- Keeps motor wires from chafing at the mouth of an aluminium tube on a drone's rotor pod.
- Datum: the tube's mouth, with z into the tube. Bore 14 mm, outside 16 mm.
- Two M2.5 bolts cross the bore at z = 7 and 18, and their threads would cut the insulation.
- Three 2.6 mm wires pass both bolts on one side and bend sharply as they leave the mouth. A motor plug, too big to thread through a small hole, is already on them.
- The next fitting in the tube starts at z = 38.
- Motor vibration; no other load.
- Must come out by hand when a motor is changed. 200 a year.

Wire, bolts and a sharp tube edge share a 14 mm bore, so the liner covers both the bolts and the mouth. It is laser-sintered in PA12, upright so that it comes out round.

The body is 13.6 mm across and 22 mm long, which takes it past the second bolt. A 15 mm collar, 1 mm thick, covers the tube's edge and stops the liner there. The wires bend over the collar's own edge, and with the motor's vibration a square one would chafe them in the tube's stead. The edge of the wires' way is therefore rounded to 0.8 mm at the mouth, which leaves 0.2 mm of the collar's thickness behind the round.

A 4.5 mm web runs across the middle. The bolts pass inside it through 2.8 mm holes, with 0.85 mm of nylon on each side, so they also hold the liner in place. The way beside the web is 3.65 mm deep, enough for the three wires in a row.

The wires already carry a plug, so they cannot be threaded. They are pressed in one at a time through a 2.2 mm slit along the whole length, which is narrower than a wire and keeps them in. The middle wire lies over this slit and bends out across it, so it bears on the slit's edges, which would chafe it if they were square. They too are rounded, to 0.3 mm, along the way and at the mouth; between the rounds the slit stays 2.2 mm wide.

The part in FreeCAD (millimetres):

```python
"""Tube liner. Sheathes the strap bolts and the tube's mouth, at z = 0. The motor's leads are pressed in through its slit."""

import FreeCAD as App
import Part
from FreeCAD import Vector

GLUE = 0.2
TUBE_D = 16
TUBE_DRILLED = 14
JOURNAL_D = 15
PIN_HOLE = 2.6
TUBE_START = 30
LINER_L = 22
LINER_WALL = 0.9
LINER_WEB = 4.5
STRAP_BOLTS = (37, 48)

d = TUBE_DRILLED - 2 * GLUE
liner = Part.makeCylinder(JOURNAL_D / 2, 1, Vector(0, 0, -1))
liner = liner.fuse(Part.makeCylinder(d / 2, LINER_L - 0.4))
liner = liner.fuse(Part.makeCone(d / 2, d / 2 - 0.4, 0.4, Vector(0, 0, LINER_L - 0.4)))
liner = liner.removeSplitter()

way = Part.makeCylinder(d / 2 - LINER_WALL, 2 * LINER_L, Vector(0, 0, -LINER_L / 2))
way = way.common(Part.makeBox(d, d, 2 * LINER_L, Vector(-d / 2, LINER_WEB / 2, -LINER_L / 2)))
way = way.makeFillet(0.8, [e for e in way.Edges if e.BoundBox.ZLength > LINER_L])
liner = liner.cut(way).cut(way.rotated(Vector(0, 0, 0), Vector(0, 0, 1), 180))

bottom_edges = [e for e in liner.Edges if abs(e.CenterOfMass.z + 1) < 1e-4]
mouth_edge = min(bottom_edges, key=lambda e: e.CenterOfMass.y)
liner = liner.makeFillet(0.8, [mouth_edge])  # the wires bend over this edge; the round follows the way's whole outline

liner = liner.cut(Part.makeBox(2.2, 4, 2 * LINER_L, Vector(-1.1, -d / 2 - 2, -LINER_L / 2)))
slit_edges = [
    e for e in liner.Edges
    if e.BoundBox.ZLength > LINER_L - 1
    and abs(e.CenterOfMass.x) < 2.2
    and abs(e.CenterOfMass.y) < d / 2 - LINER_WALL
]
liner = liner.makeFillet(0.3, slit_edges)  # the middle wire bears on these; the round runs on over the mouth

for z in STRAP_BOLTS:
    liner = liner.cut(Part.makeCylinder(PIN_HOLE / 2 + 0.1, 2 * TUBE_D, Vector(-TUBE_D, 0, z - TUBE_START), Vector(1, 0, 0)))

result = liner
Part.show(result)
```
